The centre piece of a two-axis pivot, two per machine and 200 a year. The pivot centre is the datum.

Two steel forks meet here, one from below and one from above, turned 90° to each other. Each fork's ears stand 22.2 mm apart, and its root lies 15 mm from the centre. Hardened 10 mm dowel pins are pressed into the ears, one per ear. They point inward and end 4.5 mm from the centre, with 1 mm chamfers.

A spring pulls the forks apart with 5 kN all the time, so 2.5 kN on each pin. When the machine is locked, side loads can add an estimated 2.6 kN on one pin. Both axes swing ±12°, about a million times in five years. The joint is greased at assembly and sits in a closed housing.

Hardened pins swinging slowly under constant load want a softer bearing metal, so the block itself is phosphor bronze and needs no bushes. It is 22 mm square, which leaves 0.1 mm to each ear, and 16 mm high.

Behind its chamfer each pin bears over 5.5 mm: 2,500 / (10 × 5.5) = 45 MPa while swaying. The locked case gives about 93 MPa, but without movement. Wear over a million sways still has to be tested.

The two 10.03 mm bores cross at the centre and run right through, so opposite pins share one reamed line. At 12° a corner rises to 11 sin 12° + 8 cos 12° = 10.1 mm, clear of the fork roots at 15. The upright edges have 2 mm chamfers. At 200 a year it is milled from bar and reamed in a jig.

The part in build123d (millimetres):

```python
"""Gimbal block."""

from build123d import *

X = Vector(1, 0, 0)
Y = Vector(0, 1, 0)
ON_Z = (Align.CENTER, Align.CENTER, Align.MIN)
GIMBAL_W = 22
GIMBAL_H = 16
GIMBAL_PIN = 10


def seat(at, way, toward=None):
    """A place at a point, with its z along way and its x toward another direction."""
    return Location(Plane(origin=at, z_dir=way, x_dir=toward))


def drill(at, way, d, depth):
    with Locations(seat(at, way)):
        Cylinder(d / 2, depth, align=ON_Z, mode=Mode.SUBTRACT)


with BuildPart() as part:
    Box(GIMBAL_W, GIMBAL_W, GIMBAL_H)
    chamfer(part.edges().filter_by(Axis.Z), 2)
    for way in (X, Y):
        drill(way * GIMBAL_W / 2, -way, GIMBAL_PIN + 0.03, GIMBAL_W)

result = part.part
```
